- Keeps the inner rings of a wheel's two ball bearings apart, so that the axle screw can be tightened hard without loading the balls.
- Bearings: 6004, 20 mm bore. The inner ring is 27 mm outside, and the outer ring starts at 27.5 mm.
- The facing sides of the bearings are 13 mm apart.
- The axle is 19.99 mm in diameter, and the spacer must slide onto it by hand.
- An M8 screw clamps the whole stack; allow 10 kN.
- The outer rings turn with the wheel and must not touch it.
- 240 a year, in a dry, closed hub.

All the clamping force passes through this ring, and its length sets the play of the bearings. It is therefore turned, from C45 bar, 13 mm long.

The outside is 26 mm, a little under the inner ring's 27 mm, so it can't rub on the seal or the turning outer ring. The bore is 20.2 mm, which slides over the axle and leaves the centring to the bearings.

Edges are broken by 0.3 mm outside and 0.5 mm in the bore, so no burr holds a bearing off its face. The flat ends that remain have 154 mm², and 10 kN presses them with 65 MPa. Blackening protects the steel without adding noticeable thickness.

The part in FreeCAD (millimetres):

```python
"""Bearing spacer."""

import FreeCAD as App
import Part
from FreeCAD import Vector

INNER_BEARING, OUTER_BEARING, BEARING_W = -4, 21, 12  # 6004, along the hub


def section(points):
    """The half section of a round piece, from (diameter, z) points."""
    corners = [Vector(d / 2, 0, z) for d, z in points]
    return Part.Face(Part.makePolygon(corners + corners[:1]))


def sleeve_section(bore, d, length):
    """Outside and bore of a spacer with broken edges."""
    return [(d - 0.6, 0), (d, 0.3), (d, length - 0.3), (d - 0.6, length)], [(bore + 1, 0), (bore, 0.5), (bore, length - 0.5), (bore + 1, length)]


BEARING_SPACER = sleeve_section(20.2, 26, OUTER_BEARING - INNER_BEARING - BEARING_W)


def spacer(outside, bore):
    return section(outside + bore[::-1]).revolve(Vector(0, 0, 0), Vector(0, 0, 1), 360)


result = spacer(*BEARING_SPACER)
Part.show(result)
```
